Harness receptacles push onto a transformer's terminals. Design the terminal, which joins a winding's wire to the receptacle.

- Receptacle: 6.3 x 0.8 mm, IEC 61210 / UL 310. It needs 7.9 mm of blade up to a stop, and a lead-in on both faces.
- Seat: a blind pocket in glass-filled nylon, 6 mm deep, 5.1 x 0.75 mm at its floor and widening by 0.5° a side. The blade points square to the pocket's depth.
- Push and pull of 70 N along the blade, and 10 N square to its flat, toward or away from the pocket; no glue.
- A solid copper wire of up to 0.8 mm is wrapped on between pocket and receptacle, then soldered.
- The next terminal sits 14 mm away, centre to centre, and 6 mm of air must remain between them.
- Current 2 A, damp air.
- 500,000 a year.

Half-hard brass C260 conducts, takes a tight bend and solders well once tinned. Strip of 0.8 mm is already the blade's thickness, so the part is blanked, then bent and coined.

The blade is 6.25 mm wide and 7.9 mm long, with 0.6 mm corner chamfers and a 10° bevel over 1.2 mm on both faces. Ears 7.5 mm wide stop the receptacle and leave 6.5 mm to the next terminal. Behind them a neck 5 mm wide and 2 mm long takes the wire.

The shank is bent square to the blade, so a pull presses it against the pocket's wall instead of drawing it out. It is 5.8 mm long, with two 0.3 mm barbs on each edge that bite into the nylon.

The 70 N acts 1.2 mm above the pocket's mouth: 70 x 1.2 / (5 x 0.8² / 6) = 160 MPa there. It is higher just inside, so the pull needs a test.

The 10 N bends the shank most at the blade's tip, 12.3 mm from the shank's middle: 10 x 12.3 / (5 x 0.8² / 6) = 230 MPa. Half-hard C260 yields at about 350 MPa, but soft strip at about 100 MPa, so soft strip won't do. Away from the pocket, only the barbs and the press fit hold the terminal against the 10 N, so that needs a test too.

The part in build123d (millimetres):

```python
"""Terminal tab. The origin is the middle of the shank's back, at the pocket's mouth."""

from math import radians, tan
from build123d import *

TAB_W, TAB_T, BLADE_L, TIP_CHAMFER, TAB_R = 6.25, 0.8, 7.9, 0.6, 0.25
BEVEL_L, BEVEL = 1.2, 10  # the standard's lead-in on both faces
EAR_W, EAR_L, EAR_Y = 7.5, 1.2, 3.6
NECK_W, TAB_BEND_R = 5, 0.8  # the wire is wrapped round the neck and soldered
SHANK_L, BARB_H, BARB_L, BARBS = 5.8, 0.3, 1.5, 2  # bent square to the blade; the barbs bite into the nylon
TIP_Y = EAR_Y + EAR_L + BLADE_L


def blade_outline():
    """Corners of the blade's +x half, from the neck to the tip; y runs from the shank's back."""
    return [(NECK_W / 2, EAR_Y), (EAR_W / 2, EAR_Y), (EAR_W / 2, EAR_Y + EAR_L), (TAB_W / 2, EAR_Y + EAR_L),
            (TAB_W / 2, TIP_Y - TIP_CHAMFER), (TAB_W / 2 - TIP_CHAMFER, TIP_Y)]


def shank_outline():
    """Corners of the shank's +x half, from its tapered end up past the barbs."""
    x = NECK_W / 2
    return [(x - BARB_H, 0), *[(x + out, n * BARB_L) for n in range(1, BARBS + 1) for out in (BARB_H, 0)]]


knee = TAB_T + TAB_BEND_R
with BuildPart() as tab:
    with BuildSketch(Plane.XY.offset(TAB_BEND_R)) as blade:
        Polygon((0, knee), (NECK_W / 2, knee), *blade_outline(), (0, TIP_Y), align=None)
        fillet(blade.vertices().filter_by(lambda corner: corner.Y > knee and 0 < corner.X < EAR_W / 2), TAB_R)
        mirror(about=Plane.YZ)
    extrude(amount=TAB_T)
    with BuildSketch(Plane.YZ):
        for face, way in ((TAB_BEND_R, 1), (knee, -1)):
            Polygon((TIP_Y - BEVEL_L, face), (TIP_Y, face), (TIP_Y, face + way * BEVEL_L * tan(radians(BEVEL))), align=None)
    extrude(amount=TAB_W, both=True, mode=Mode.SUBTRACT)
    revolve(tab.faces().sort_by(Axis.Y)[0], Axis((0, knee, 0), (1, 0, 0)), 90)
    with BuildSketch(Plane.XZ.shift_origin((0, 0, -SHANK_L))):
        Polygon((0, 0), *shank_outline(), (NECK_W / 2, SHANK_L), (0, SHANK_L), align=None)
        mirror(about=Plane.YZ)
    extrude(amount=TAB_T, dir=(0, 1, 0))

result = tab.part
```
